Electronics on a robot's rear deck need a cover that people can knock against; 100 a year, indoors. Take the controller's centre on the deck's top face as zero, x rearward. The controller is 124 x 290 mm and 135 high, and its leads rise to 160. A radio (70 x 50) sits at x -6, y -212. A 60 mm fan sits at x -27, y 216, and blows through a 56 mm hole in the deck. A 44 mm socket is at x 36, y 210. The cover may reach from x -105 to the deck's rear edge at x 108, where the corners have R90, and 300 mm to each side. M4 screws come up through the deck at x -78, y ±75 and ±215, and at x 78, y ±50 and ±140. Two antennas with 6 mm threads stand on the sides at x -45, height 18.

A big hollow box at 100 a year suits rotational moulding: the mould is simple and HDPE takes knocks. It is moulded as a closed body with 4 mm walls, and the floor is then routed out. That leaves a flange reaching 26 mm in from the outside, wide enough for eight 5 mm holes that take M4 inserts.

Outside it is 188 x 566 x 201 mm, which leaves 195 mm between the deck and the top for leads at 160. The rear corners have R75, within the deck's R90, and the top edge R20, since this process fills sharp corners badly. The top has a panel sunk by 1.5 mm.

Air has to cross the controller, so the vents are in the front wall at the end away from the fan. Ten slots of 70 x 6 mm give about 4100 mm2, more than the fan's 2460. Each side has one 6.5 mm antenna hole.

CAD program (CadQuery, mm):

```python
"""Hood. The controller's centre is at x = 372, and the deck's top face is z = 0.

The heights among the sizes (top and z) count from the ground, DECK_Z below that face.
"""

import cadquery as cq

DECK_Z = 286
HOOD_X0, HOOD_X1, HOOD_HALF, HOOD_TOP = 278, 466, 283, 487
HOOD_FRONT_R, HOOD_REAR_R, HOOD_EDGE_R, HOOD_FOOT_R = 22, 75, 20, 6
HOOD_WALL, HOOD_PANEL, HOOD_DIP, HOOD_FLANGE = 4, 26, 1.5, 26
VENT_LONG, VENT_WIDE, VENT_PITCH, VENT_ROWS, VENT_Y, VENT_Z = 70, 6, 14, 5, -130, 410  # in the front wall
HOOD_SCREWS = [(x, s * y) for x, row in ((HOOD_X0 + 16, (75, 215)), (HOOD_X1 - 16, (50, 140))) for y in row for s in (1, -1)]
SCREW_HOLE = 5
ANTENNA_X, ANTENNA_Z, ANTENNA_HOLE = 327, 304, 6.5


def hood_plan(inset=0):
    return (
        cq.Sketch()
        .push([((HOOD_X0 + HOOD_X1) / 2, 0)])
        .rect(HOOD_X1 - HOOD_X0 - 2 * inset, 2 * (HOOD_HALF - inset))
        .reset()
        .vertices(">X")
        .fillet(HOOD_REAR_R - inset)
        .reset()
        .vertices("<X")
        .fillet(max(HOOD_FRONT_R - inset, 11))
        .reset()
    )


HOOD_HIGH = HOOD_TOP - DECK_Z


def hood_body(inset=0):
    """The black housing as a closed body, or the room inside it."""
    body = (
        cq.Workplane("XY", origin=(0, 0, inset))
        .placeSketch(hood_plan(inset))
        .extrude(HOOD_HIGH - 2 * inset)
        .faces(">Z")
        .edges()
        .fillet(HOOD_EDGE_R - inset)
        .faces("<Z")
        .edges()
        .fillet(HOOD_FOOT_R - inset)
    )
    edge = HOOD_PANEL - inset / 8
    panel = (
        cq.Workplane("XY", origin=(0, 0, HOOD_HIGH - inset))
        .placeSketch(
            hood_plan(edge),
            hood_plan(edge + 4 * HOOD_DIP).moved(cq.Location((0, 0, -HOOD_DIP))),
        )
        .loft(ruled=True)
    )
    return body.cut(panel)


def hood_vents():
    return (
        cq.Workplane("YZ", origin=(HOOD_X0, VENT_Y, VENT_Z - DECK_Z))
        .rarray(VENT_LONG + 14, VENT_PITCH, 2, VENT_ROWS)
        .slot2D(VENT_LONG, VENT_WIDE)
        .extrude(HOOD_WALL)
    )


opening = cq.Workplane("XY").placeSketch(hood_plan(HOOD_FLANGE)).extrude(HOOD_WALL)
screw_holes = cq.Workplane("XY").pushPoints(HOOD_SCREWS).circle(SCREW_HOLE / 2).extrude(HOOD_WALL)
antenna_holes = (
    cq.Workplane("XZ")
    .center(ANTENNA_X, ANTENNA_Z - DECK_Z)
    .circle(ANTENNA_HOLE / 2)
    .extrude(HOOD_HALF, both=True)
)

result = (
    hood_body()
    .cut(hood_body(HOOD_WALL))
    .cut(opening)
    .cut(hood_vents())
    .cut(screw_holes)
    .cut(antenna_holes)
)
```
